- Covers the crew bay and cab of a toy carrier and carries its turret.
- Origin on the road under the tail: X forward, Y left, Z up.
- Sits on the body's flat top at Z 53, inside X 7 to 166 and Y ±61, round locating lips 3 mm high.
- Figures 50 mm tall stand on a deck at Z 32.5. Four walk in from both sides and the tail, lifted 2.5 mm over foot pegs. Two stand at (131, ±19) and are put in from above.
- Three folding walls shut against it. Each has a sprung barb, 8 mm wide, that needs an edge at Z 85: at X 89 on the sides, at Y -11 on the tail.
- It keeps the rear wall's 4 mm pins (X 4.3, Z 31.5, Y ±54 to 58) down in pockets open at the top.
- Turret: 16 mm sprung peg at X 78, turned by hand.
- 50 N hand on top. Straight-opening moulds. 100,000 needed yearly.

Three doorways and an open cab leave little roof to carry a 50 N hand, so its narrowest bar needs stiffening. The roof is a 1.5 mm ABS injection moulding with sides that lean 2 degrees and sloped eaves. The top at Z 96 leaves 62 mm over the deck.

Each lintel lies at Z 87, and a 12 mm tab on it drops to 85 to make the catch edge. A figure walked in on the deck passes 2.5 mm under it. Lifted by 2.5 mm it would touch, so it is lifted over its peg only once inside.

The cab opening is 68 mm wide, for a figure and fingers. It leaves a narrow bar above the windscreen, so a flange 1.1 mm thick and 6.5 mm deep runs beneath that bar.

Two corner posts reach down to 0.15 mm above the rear wall's pins. They stay dry and stand 0.6 mm off the body's tail, while the rim is solvent cemented. The turret turns on a raised ring, 53 mm across, and its peg sits in a collar 12 mm long.

The part in build123d (millimetres):

```python
"""Roof."""

import functools
import math
from build123d import *

def tan(degrees):
    return math.tan(math.radians(degrees))


WALL = 1.5
DRAFT, RIB_DRAFT = 1.0, 0.6
LEAN = 2.0  # of the hull's sides
ROOF_CORNER = 2
INSIDE_CORNER = 0.5
PLAY = 0.3  # on the diameter of every pin and axle
ACROSS = 80  # reaches past either side
FLOOR = 16.5
BODY_TAIL = 6
RIM_Y = 58.6
BELT = 53
DECK = 32.5
FIGURE_H = 50  # of the crew
FOOT_PEG_H = 2.5
PLATE = 1.8
WING_FROM, WING_TO, DOOR_TOP, DOOR_CUT = 38, 118, 89, 8  # the wide upper part of each side wall
WING_MID = (WING_FROM + WING_TO) / 2
LAP = 2  # of each wall over the roof's opening
GRIP_LIP = 2.5
GATE_X, GATE_Z, GATE_HALF, GATE_GAP = PLATE + GRIP_LIP, 31.5, 54.2, 0.3  # the rear wall's hinge line, half its width, and the gap at its sides
GATE_PIN_D = 4
GATE_OPENING = 46
KEEPER_Z = DECK + FIGURE_H + FOOT_PEG_H
KEEPER_W = 12
BARB_X = 11
ROOF_TOP, EAVE, EAVE_SLOPE, ROOF_HALF = 96, 90, 40, 61.1
ROOF_TAIL = BODY_TAIL + (BELT - FLOOR) * tan(LEAN)
SCREEN_FOOT, SCREEN_TOP, CAB_X = 59, 136, 166
ROOF_PLAN = [(ROOF_TAIL, 58.8), (46, ROOF_HALF), (122, ROOF_HALF), (140, 42), (CAB_X, 33)]  # its rim lies wholly on the body's flat top
WINDOW_PLAN = [(152, 3), (161, 3), (160, 27), (152, 29)]
COCKPIT_FROM, COCKPIT_Y, COCKPIT_R, COCKPIT_SILL = 108, 34, 6, 81  # the cab is open above, for the crew and two fingers
HEADER_X, HEADER_T, HEADER_H = 146, 1.1, 6.5  # back, thickness and depth of the flange under the windscreen's top bar
POST_FOOT, POST_TOP, POST_LEAD, POST_GAP = GATE_Z + (GATE_PIN_D + PLAY) / 2, 78, 0.4, 0.6  # the gap to the body's tail keeps cement from the hinge
LOUVRE_X, LOUVRES, LOUVRE_PITCH, LOUVRE_L, LOUVRE_W, LOUVRE_Y = 34, 6, 5, 26, 2.4, 26
TURRET_X, RACE_R, RACE_H, COLLAR_H, COLLAR_LAND = 78, 26.5, 1.5, 12, 2.8
TURRET_PEG_D = 16


def both(half):
    """A whole outline from its left half."""
    return [*half, *((x, -y) for x, y in reversed(half))]


def box(x0, x1, y0, y1):
    return [(x0, y0), (x1, y0), (x1, y1), (x0, y1)]


def flipped(points, side):
    return [(x, side * y) for x, y in points]


def figure(plane, points, inset=0, radius=0):
    """A sketch of one outline, moved in by inset, with round corners."""
    with BuildSketch(plane) as sketch:
        Polygon(*points, align=None)
        if inset:
            offset(amount=-inset, kind=Kind.INTERSECTION)
        if radius:
            fillet(sketch.vertices(), radius)
    return sketch.sketch


def tapered(points, z0, z1, lean, inset=0, at=None, radius=0):
    """The two ends of a wall that leans in as it rises. The outline holds at the height at, or else at z0."""
    at = z0 if at is None else at
    return [figure(Plane.XY.offset(z), points, inset + (z - at) * tan(lean), radius) for z in (z0, z1)]


def post(x, y, z0, z1, d, draft=DRAFT, mode=Mode.ADD):
    """A round post or hole, d across at z0, that narrows toward z1."""
    ends = {z0: d / 2, z1: d / 2 - abs(z1 - z0) * tan(draft)}
    low, high = sorted(ends)
    with Locations((x, y, low)):
        if draft:
            Cone(ends[low], ends[high], high - low, align=(Align.CENTER, Align.CENTER, Align.MIN), mode=mode)
        else:
            Cylinder(d / 2, high - low, align=(Align.CENTER, Align.CENTER, Align.MIN), mode=mode)


def side_plane(y):
    """Shows X and Z at y; its normal points to the right."""
    return Plane.XZ.offset(-y)


def tail_x(z):
    return BODY_TAIL + (z - FLOOR) * tan(LEAN)


@functools.cache
def roof_form(depth):
    """The roof as a solid: its outside at depth 0, the room under it at depth 1."""
    wall = WALL * depth
    tail_eave = [(ROOF_TAIL + (z - EAVE) / tan(EAVE_SLOPE), z) for z in (ROOF_TOP, EAVE - 10)]
    side_view = [(-10, 0), (CAB_X + 5, 0), (CAB_X + 5, SCREEN_FOOT - 5), (SCREEN_TOP, ROOF_TOP), *tail_eave]
    eave = [(ACROSS, 0), (ACROSS, EAVE - (ACROSS - ROOF_HALF) * tan(EAVE_SLOPE)), (30, EAVE + (ROOF_HALF - 30) * tan(EAVE_SLOPE))]
    with BuildPart() as form:
        loft(tapered(both(ROOF_PLAN), BELT - depth, ROOF_TOP + 2, LEAN, wall, at=BELT), ruled=True)
        extrude(figure(Plane.XZ, side_view, wall), amount=ACROSS, both=True, mode=Mode.INTERSECT)
        extrude(figure(Plane.YZ, [*eave, *((-y, z) for y, z in reversed(eave))], wall), amount=200, mode=Mode.INTERSECT)
        fillet([e for e in form.edges() if e.center().Z > BELT + 0.1], ROOF_CORNER - depth * (ROOF_CORNER - INSIDE_CORNER))
    return form.part


def roof_openings():
    """The doorways of the three walls, from inside the roof outward. A tab of each lintel is the keeper of a catch."""
    def arch(a, b, keeper):
        top, cut, flare, half = DOOR_TOP - LAP, DOOR_CUT - 1, (DOOR_TOP - BELT) * tan(LEAN), KEEPER_W / 2
        tab = [(keeper + half + 3, top), (keeper + half, KEEPER_Z), (keeper - half, KEEPER_Z), (keeper - half - 3, top)]
        return [(a - flare, BELT - 2), (b + flare, BELT - 2), (b, top - cut), (b - cut, top), *tab, (a + cut, top), (a, top - cut)]

    with BuildPart() as openings:
        for side in (1, -1):
            doorway_arch = arch(WING_FROM + LAP + 1, WING_TO - LAP - 1, WING_MID + BARB_X)
            extrude(figure(side_plane(side * (ROOF_HALF - 4)), doorway_arch), amount=-side * ACROSS)
        extrude(figure(Plane.YZ.offset(ROOF_TAIL + 4), arch(-GATE_OPENING, GATE_OPENING, -BARB_X)), amount=-ACROSS)
    return openings.part


def cockpit():
    """The opening over the cab."""
    return tapered(box(COCKPIT_FROM, CAB_X, -COCKPIT_Y, COCKPIT_Y), COCKPIT_SILL, ROOF_TOP + 1, -3, at=ROOF_TOP, radius=COCKPIT_R)


def post_front(z):
    """The front of a corner post, which stands clear of the body's tail."""
    return tail_x(GATE_Z) - POST_GAP + (z - GATE_Z) * tan(RIB_DRAFT)


def post_section(side, z, front, rear=GATE_X - GATE_PIN_D / 2):
    draft = (z - GATE_Z) * tan(RIB_DRAFT)
    return figure(Plane.XY.offset(z), flipped(box(rear + draft, front, GATE_HALF + 2 * GATE_GAP + draft, RIM_Y - GATE_GAP - draft), side))


with BuildPart() as roof:
    add(roof_form(0))
    # Two corner posts plug dry into the body's pockets and keep the rear wall's pins down
    for side in (1, -1):
        loft([post_section(side, z, post_front(z)) for z in (POST_FOOT, BELT)], ruled=True)
        loft([*(post_section(side, z, ROOF_TAIL + 2 * ROOF_CORNER) for z in (BELT, POST_TOP - 6)), post_section(side, POST_TOP, ROOF_TAIL + 2 * ROOF_CORNER, ROOF_TAIL)], ruled=True)
    chamfer(roof.edges().group_by(Axis.Z)[0], POST_LEAD)
    with BuildPart(mode=Mode.SUBTRACT):
        add(roof_form(1))
        # A flange stays under the windscreen's top bar, from one side of the cab to the other
        header = box(HEADER_X, HEADER_X + HEADER_T, -ACROSS, ACROSS)
        loft(tapered(header, COCKPIT_SILL - HEADER_H, ROOF_TOP, -RIB_DRAFT, at=COCKPIT_SILL), ruled=True, mode=Mode.SUBTRACT)
    add(roof_openings(), mode=Mode.SUBTRACT)
    for side in (1, -1):
        loft(tapered(flipped(WINDOW_PLAN, side), SCREEN_FOOT, ROOF_TOP, -3, radius=2), ruled=True, mode=Mode.SUBTRACT)
    # Race and collar for the turret
    post(TURRET_X, 0, EAVE, ROOF_TOP + 1, TURRET_PEG_D + 1, 0, Mode.SUBTRACT)
    with BuildSketch(Plane.XZ.shift_origin((TURRET_X, 0, ROOF_TOP))):
        Polygon((RACE_R - 3.4, -0.5), (RACE_R + 0.4, -0.5), (RACE_R, RACE_H), (RACE_R - 3, RACE_H), align=None)
        r, foot = TURRET_PEG_D / 2, RACE_H - COLLAR_H
        Polygon((r + 0.6, RACE_H), (r + 0.1, RACE_H - 0.5), (r, foot + COLLAR_LAND), (r, foot), (r + 1.3, foot), (r + 1.45, -0.5), (r + 3.4, -0.5), (r + 3, RACE_H),
                align=None)
    revolve(axis=Axis((TURRET_X, 0, 0), (0, 0, 1)))
    # The open cockpit, and vent slots over the bay
    loft(cockpit(), ruled=True, mode=Mode.SUBTRACT)
    with BuildSketch(Plane.XY.offset(ROOF_TOP)):
        with Locations((LOUVRE_X, 0)):
            with GridLocations(LOUVRE_PITCH, 2 * LOUVRE_Y, LOUVRES, 2):
                Rectangle(LOUVRE_W, LOUVRE_L)
    extrude(amount=-WALL, taper=3, mode=Mode.SUBTRACT)

result = roof.part
```
